In an underwater gripper one finger is driven by a motor and the other follows through a gear pair. This is the shaft under the following gear.

Heights are from the underside of the lower plate. That plate is 6 mm thick and the upper one lies from 22.6 to 26.6. Both have polymer bushes for 10 mm, as long as the plate is thick. Between them sits the gear with its hub, from 6.15 to 22.15, bore 10.02, with a through keyway for a 3 × 3 × 16 key that reaches 6.4 mm from the axis.

The shaft has to turn with the gear, so that the wear stays in the bushes. If one finger takes everything, the gear's teeth and the finger's link together push the shaft sideways with about 850 N, to be taken 17 mm up. It runs wet in sea water. Two a year.

It is a short 316 pin, turned to 9.99 mm so that it runs in the bushes and slides closely into the gear. It is 26.6 mm long, flush with both plates, so the bushes bear over nearly their whole length. Both ends are chamfered to enter them without scraping.

The milled keyseat is 3 mm wide, 1.8 mm deep and closed at both ends, from 6.3 to 22.3 mm. The key stands 1.2 mm proud and stays 0.2 mm below the bottom of the gear's keyway. Being closed, the seat also holds the shaft: the key is trapped between the two bushes with 0.3 mm at either end, so no circlip is needed.

Between the middles of the bushes, 21.6 mm apart, 850 N bends the shaft with about 4.2 N m. Counting only an 8.2 mm round core beside the keyseat, that makes 77 MPa, which 316 carries easily.

The part in FreeCAD (millimetres):

```python
"""Idle shaft."""

import FreeCAD as App
import Part
from FreeCAD import Vector

LEAD = 0.5  # lead-in chamfer
HAND_PLATE = 6
EYE_PLAY = 0.3
HAND_SHAFT = 10
GEAR_T = 10
KEY = 3
GEAR_COVER_T = 4

GRIP_ROOM = HAND_PLATE + GEAR_T + 2 * EYE_PLAY  # between the lower and the upper plate
KEY_L, KEY_SEAT = HAND_PLATE + GEAR_T, 1.8


def keyseat(z):
    r, y = KEY / 2, HAND_SHAFT / 2 - KEY_SEAT
    low, high = z + r, z + KEY_L - r
    slot = Part.Wire([
        Part.LineSegment(Vector(r, y, low), Vector(r, y, high)).toShape(),
        Part.Arc(Vector(r, y, high), Vector(0, y, high + r), Vector(-r, y, high)).toShape(),
        Part.LineSegment(Vector(-r, y, high), Vector(-r, y, low)).toShape(),
        Part.Arc(Vector(-r, y, low), Vector(0, y, low - r), Vector(r, y, low)).toShape(),
    ])
    return Part.Face(slot).extrude(Vector(0, KEY, 0))


def make_idle_shaft():
    r, length = (HAND_SHAFT - 0.01) / 2, HAND_PLATE + GRIP_ROOM + GEAR_COVER_T
    profile = Part.makePolygon([
        Vector(0, 0, 0),
        Vector(r - LEAD, 0, 0),
        Vector(r, 0, LEAD),
        Vector(r, 0, length - LEAD),
        Vector(r - LEAD, 0, length),
        Vector(0, 0, length),
        Vector(0, 0, 0),
    ])
    shaft = Part.Face(profile).revolve(Vector(0, 0, 0), Vector(0, 0, 1), 360)
    return shaft.cut(keyseat(HAND_PLATE + EYE_PLAY))


result = make_idle_shaft()
Part.show(result)
```
